The end of a robot joint is closed by a cap, and between cap and housing a carrier for the seal is missing. Heights run along the joint's axis from the point where its side port's axis crosses. The housing ends in a rim, 111 mm inside and 120 mm outside, cut off on a slant: 32 mm up at the axis and rising 0.5 mm per millimetre towards the port. The cap's rim is 120 mm outside with a 2.5 mm wall, 44 mm up at the axis and rising 0.36 mm per millimetre the same way. An O-ring of 1.5 mm cord lies on the housing's rim and should be squeezed to 1.2 mm. Screws through the cap press everything together; they go into four posts that stand on a 1.6 mm circuit board, and the cap's seats meet the posts' tops at 69.6 mm. Indoor dust and the odd splash; 150 a year.

Two planes at different slants leave a wedge: about 3.9 mm high on the port's side and 21 mm opposite. Such a ring is awkward to turn or mill, while printing in nylon powder makes it in one go and needs no mould for 150 a year.

The ring continues the housing's rim, 111 mm inside and 120 mm outside, so it looks like part of the joint. In its lower face runs a groove, 1.8 mm wide and 1.2 mm deep, in the middle of the rim. When the ring lies on the metal, the depth alone sets the O-ring's squeeze, however hard the screws are pulled. For that, it has to land before the cap's seats meet the posts. A ring only 44 mm high at the axis would land at the same moment, with no gap to spare, and a circuit board 10% too thick would hold the cap up by 0.16 mm, which square to the slanted rim is 0.14 mm, nearly half of the 0.3 mm squeeze. So the ring's upper side, tongue included, is 0.3 mm higher, 44.3 mm at the axis.

The cap's designer is asked to keep the cap's shape and to place it 0.3 mm higher, with its seats that far above the posts; trimming its rim to fit would close the gap again. The thick board leaves 0.14 mm of the gap for long posts and for errors of the print. If these take more, the ring does lift, but the O-ring loses touch with the rim only after another 0.33 mm.

On top, the inner part of the ring stands 1.5 mm higher as a tongue that fits inside the cap's wall with 0.2 mm of play. It centres the cap while the two are glued, after which ring and cap lift off as one.

The part in FreeCAD (millimetres):

```python
"""Large cover ring. The wedge-shaped seal carrier between housing and cover."""

import math
import FreeCAD as App
import Part
from FreeCAD import Vector

SEAM_SLOPE = 0.5
RING_LIFT = 0.3  # lifts the cover, so that the ring lands on the housing before the cover's seats meet the posts
REACH = 70  # half the width of the slanted cuts, beyond the outer radius


class LARGE:
    r = 60
    wall = 4.5
    seam = 32
    ring = 44
    ring_slope = 0.36
    cover_wall = 2.5
    room_r = r - wall


def slant(z, slope, offset=0):
    """The two ends of a slanted line at y = -REACH, offset square to the slope."""
    z += offset * math.sqrt(1 + slope ** 2)
    return [Vector(x, -REACH, z + slope * x) for x in (-REACH, REACH)]


def slanted_ring(inner_r, outer_r, low, high):
    base = Vector(0, 0, -20)
    tube = Part.makeCylinder(outer_r, 120, base).cut(Part.makeCylinder(inner_r, 120, base))
    profile = Part.makePolygon([low[0], low[1], high[1], high[0], low[0]])
    wedge = Part.Face(profile).extrude(Vector(0, 2 * REACH, 0))
    return tube.common(wedge)


def make_cover_seal(j, wide=1.5):
    # a round cord of 1.5 that the housing squeezes to 1.2, drawn square
    r = j.r - j.wall / 2
    return slanted_ring(r - wide / 2, r + wide / 2, slant(j.seam, SEAM_SLOPE, -0.3), slant(j.seam, SEAM_SLOPE, 1.2))


j = LARGE

top = j.ring + RING_LIFT
ring = slanted_ring(j.room_r, j.r, slant(j.seam, SEAM_SLOPE), slant(top, j.ring_slope, 1.5))
ring = ring.cut(slanted_ring(j.r - j.cover_wall - 0.2, j.r + 1, slant(top, j.ring_slope), slant(top, j.ring_slope, 3)))
ring = ring.cut(make_cover_seal(j, 1.8))

result = ring
Part.show(result)
```
